Hand-set joints on a robot's limbs need a pivot that also draws the joint together, 840 a year. It goes through a near plate with a 10.2 mm seat 1.3 mm deep and a 5 mm hole, then a washer, a link that turns on it in a 5 mm hole, another washer and a far plate; from the near seat the plate ends at 2.12 mm, and the far plate's seat is at 8.86 mm. From the far side an M2.5 screw pulls with up to 650 N and reaches as much as 6 mm in from the far seat, and the pivot must stay fixed in the near plate and never touch what lies on the far seat.

This is a headed pin with a thread in its tip, turned from bar.

It ends at 8.36 mm, 0.5 mm short of the far seat, so the screw always clamps the joint and never the pin. Under the head the shank is 5.03 mm, a press fit in the near plate. Beyond that it is 4.96 mm and runs freely in the link.

The thread is tapped 6.5 mm deep and drilled to 8.3 mm, which takes the longest screw. Round the thread remain 14.4 mm² of metal, so 650 N gives 45 MPa. The thread itself is the reason for aluminium 7075: it is small, highly loaded and taken apart for adjustment.

The head is 10.1 mm across, to drop into its seat, and stands 0.6 mm proud with a bevelled crown. A 3 mm countersink leads the screw in.

The part in OpenSCAD (millimetres):

```openscad
// Joint pin.

$fn = 96;
eps = 0.01;

LINK_T = 3.42;
CAP_D = 10.2;
CAP_SEAT = 1.3;  // the seat takes a disc spring of 10
CAP_PROUD = 0.6;
SINK_D = 5.7;
PIN_D = 5;
PIN_PLAY = 0.04;
PRESS = 0.03;
WASHER_T = 0.6;
TAKE_UP = 0.5;  // how far the pin ends short of the cap's seat
PLATE_Z = LINK_T + WASHER_T;  // from the middle link to either plate
PLATE_FACE = PLATE_Z + LINK_T / 2;
PIN_L = 2 * (PLATE_FACE - CAP_SEAT) - TAKE_UP;
PIN_THREAD = [2.5, 0.45];  // size and pitch
PIN_TAP = 6.5;
PIN_DRILL = 8.3;
PIN_SINK = 3;

// A solid of revolution about z from its half section [r, z].
module turned(points) {
    rotate_extrude()
        polygon(points);
}

// Half section of a joint cap or pin head from its seat to its face.
function cap_profile(d) =
    let (top = CAP_SEAT + CAP_PROUD)
    [
        [d / 2 - 0.15, 0],
        [d / 2, 0.15],
        [d / 2, top - 0.5],
        [d / 2 - 0.7, top - 0.15],
        [SINK_D / 2, top]
    ];

// Half section of a joint pin from its tip to its face; the head's seat is z = 0.
function pin_profile() =
    let (run = (PIN_D - PIN_PLAY) / 2, fit = (PIN_D + PRESS) / 2)
    concat(
        [
            [run - 0.3, -PIN_L],
            [run, 0.3 - PIN_L],
            [run, CAP_SEAT - LINK_T],
            [fit, CAP_SEAT - LINK_T + 0.2],
            [fit, 0]
        ],
        cap_profile(CAP_D - 0.1)
    );

// The tapped hole in a pin whose tip is at z.
module pin_thread(z) {
    r = PIN_THREAD[0] / 2;
    core = (PIN_THREAD[0] - PIN_THREAD[1]) / 2;
    mouth = PIN_SINK / 2;
    turned([
        [0, z - eps],
        [mouth, z - eps],
        [mouth, z],
        [r, z + mouth - r],
        [r, z + PIN_TAP],
        [core, z + PIN_TAP],
        [core, z + PIN_DRILL - 0.6],
        [0, z + PIN_DRILL]
    ]);
}

module pin() {
    difference() {
        turned(concat([[0, -PIN_L]], pin_profile(), [[0, CAP_SEAT + CAP_PROUD]]));
        pin_thread(-PIN_L);
    }
}

pin();
```
